Omni wheels of 100 mm rolling diameter need a soft tread for each of their small free rollers, which touch the floor one at a time; with 54 in a robot, that makes 16,200 a year. The roller's axis lies 40.5 mm from the wheel's axle, tangent to the rim, in a slot 19.8 mm long whose floor is 10 mm from that axis; nine sit in a row, and a second row is offset by 20°. The tread is fixed on an acetal sleeve 8 mm in diameter and 19.2 long, with a 10 mm rib 2 mm wide at its middle, and takes 36 N across its axis and 29 N of drive force along it, on clean indoor floors.

The wheel must roll without bumps, so the tread's outline is an arc of the wheel's own 50 mm radius: 19 mm across at the middle and about 17.9 where the end rounding starts. At the handover to the next roller, 10° round, contact falls on the 2 mm end rounding. The wheel's radius drops there by only 48 × (1 − cos 1.4°) = 0.014 mm.

The drive force pulls along the roller and tries to strip the tread off its sleeve. I mould the tread over the sleeve, so that it fills in round the rib. The rib's side is about 25 mm², so 29 N presses on it with 1.2 N/mm².

The tread is 18.4 mm long. The sleeve stands out 0.4 mm at each end and takes the rubbing in the slot, not the soft material.

TPU gives grip and wears well. At 16,200 a year a mould pays.

The part in CadQuery (millimetres):

```python
"""Roller. The barrel follows the wheel's circle."""

from math import radians, tan
import cadquery as cq

PIN_DRAFT = 0.6
WHEEL_D = 100
AXLE_Z = WHEEL_D / 2
ROLLER_D = 19
ROLLER_LENGTH = 18.4
ROLLER_CIRCLE = (WHEEL_D - ROLLER_D) / 2
ROLLER_FILLET = 2
CORE_D = 8
CORE_LENGTH = 19.2
CORE_RIB = 10


def turned(*outline):
    """Half the section of a round piece about z, from (radius, z) corners."""
    return cq.Workplane("XZ").polyline(outline).close()


def core_profile(bore):
    """A sleeve with a rib that keys the tread."""
    end, r = CORE_LENGTH / 2, CORE_D / 2
    mouth = bore and bore / 2 + end * tan(radians(PIN_DRAFT))
    half = [(mouth, end), (r - 0.15, end), (r, 1), (CORE_RIB / 2 - 0.1, 1)]
    return turned((bore / 2, 0), *((x, -z) for x, z in half), (CORE_RIB / 2, 0), *reversed(half))


end = ROLLER_LENGTH / 2

# The rim fillets touch the end faces at radius flat and the barrel at (rim, rim_z).
inner = AXLE_Z - ROLLER_FILLET
reach = (inner ** 2 - (end - ROLLER_FILLET) ** 2) ** 0.5
flat = reach - ROLLER_CIRCLE
rim = reach * AXLE_Z / inner - ROLLER_CIRCLE
rim_z = (end - ROLLER_FILLET) * AXLE_Z / inner

barrel = (
    cq.Workplane("XZ")
    .moveTo(0, -end)
    .lineTo(flat, -end)
    .tangentArcPoint((rim, -rim_z), relative=False)
    .threePointArc((ROLLER_D / 2, 0), (rim, rim_z))
    .tangentArcPoint((flat, end), relative=False)
    .lineTo(0, end)
    .close()
    .revolve(360, (0, 0, 0), (0, 1, 0))
)
core = core_profile(0).revolve(360, (0, 0, 0), (0, 1, 0))

result = barrel.cut(core)
```
